The load cage of a small tracked carrier stands on a rectangular frame, 1,165 by 615 mm outside. Please design its long sides; the short sides meet them at the corners in the same section.

From the middle of the length, 25 mm square posts stand on the rail at 0, ±285 and ±570 mm. On a side slope the load leans on them with 1,275 N, shared by the five, 190 mm above the rail's middle. Below, the rail presses a sponge seal onto the hull's rim, and needs a flat for it. Along its inner face a 3 mm upright plate is welded, from 5 mm above the underside. The deck's top lies 28 mm above the underside at the rear end, and should not stand proud of the frame there. Rain, mud and knocks are normal. 200 pieces a year.

The posts try to twist the rail, so it has to be a closed section. Box tube of mild steel, 25 mm wide to match the posts, with a 1.5 mm wall, needs only saw cuts and one drilled hole.

Each post brings 255 N × 190 mm = 48 N m. The three between the corners share theirs between both ends, which makes 73 N m in the tube: 73,000 / (2 × 23.5 × 28.5 × 1.5) = 36 MPa of shear.

I make it 30 mm high, so that its top stands 2 mm above the deck at the rear. The corners are rounded by 2 mm, which leaves a 21 mm flat for the seal.

Both ends are mitred at 45 degrees, with 1,165 mm on the outer face, so the frame's corners close without caps. One 4 mm vent is drilled in the inner wall, 100 mm from the middle. The upright plate lies over it, and without a hole of its own would shut it once welded tight. So I ask that plate's designer for an 8 mm hole in line with the vent, 100 mm ahead of the middle and 15 mm above the rail's underside; that leaves 2 mm all round for the fit. The tube then opens into the hull, so the frame's corner seams run all round and are tight. The rail is powder-coated after welding.

CAD program (FreeCAD, mm):

```python
"""Base side rail, along x. The origin is the middle of the tube, 15 mm above its underside; the inner wall is on the +y side."""

import FreeCAD as App
import Part
from FreeCAD import Vector

CAGE_L = 1165
TUBE = 25
BASE_H = 30
TUBE_WALL = 1.5
TUBE_R = 2
VENT_D = 4
RAIL_VENT = 100
length = CAGE_L
h = BASE_H
holes = [(VENT_D, RAIL_VENT, False)]


def rounded_bar(bar_l, width, height, radius):
    """Bar along x, centred on the origin, with its long edges rounded."""
    bar = Part.makeBox(bar_l, width, height, Vector(-bar_l / 2, -width / 2, -height / 2))
    return bar.makeFillet(radius, [e for e in bar.Edges if e.BoundBox.XLength > bar_l / 2])


# The tube starts overlong, and the mitres cut it to length
blank_l = length + 2 * TUBE
p = rounded_bar(blank_l, TUBE, h, TUBE_R).cut(
    rounded_bar(blank_l + 2, TUBE - 2 * TUBE_WALL, h - 2 * TUBE_WALL, TUBE_R - TUBE_WALL)
)

# 45 degree mitres, with the short side at +y
mid = (length - TUBE) / 2
outline = Part.makePolygon([
    Vector(-mid - TUBE, -TUBE, -h),
    Vector(mid + TUBE, -TUBE, -h),
    Vector(mid - TUBE, TUBE, -h),
    Vector(-mid + TUBE, TUBE, -h),
    Vector(-mid - TUBE, -TUBE, -h),
])
p = p.common(Part.Face(outline).extrude(Vector(0, 0, 2 * h)))

for d, x, through in holes:
    depth = TUBE * (2 if through else 0.5)
    y = 0 if through else TUBE / 2
    p = p.cut(Part.makeCylinder(d / 2, depth, Vector(x, y - depth / 2, 0), Vector(0, 1, 0)))

result = p
Part.show(result)
```
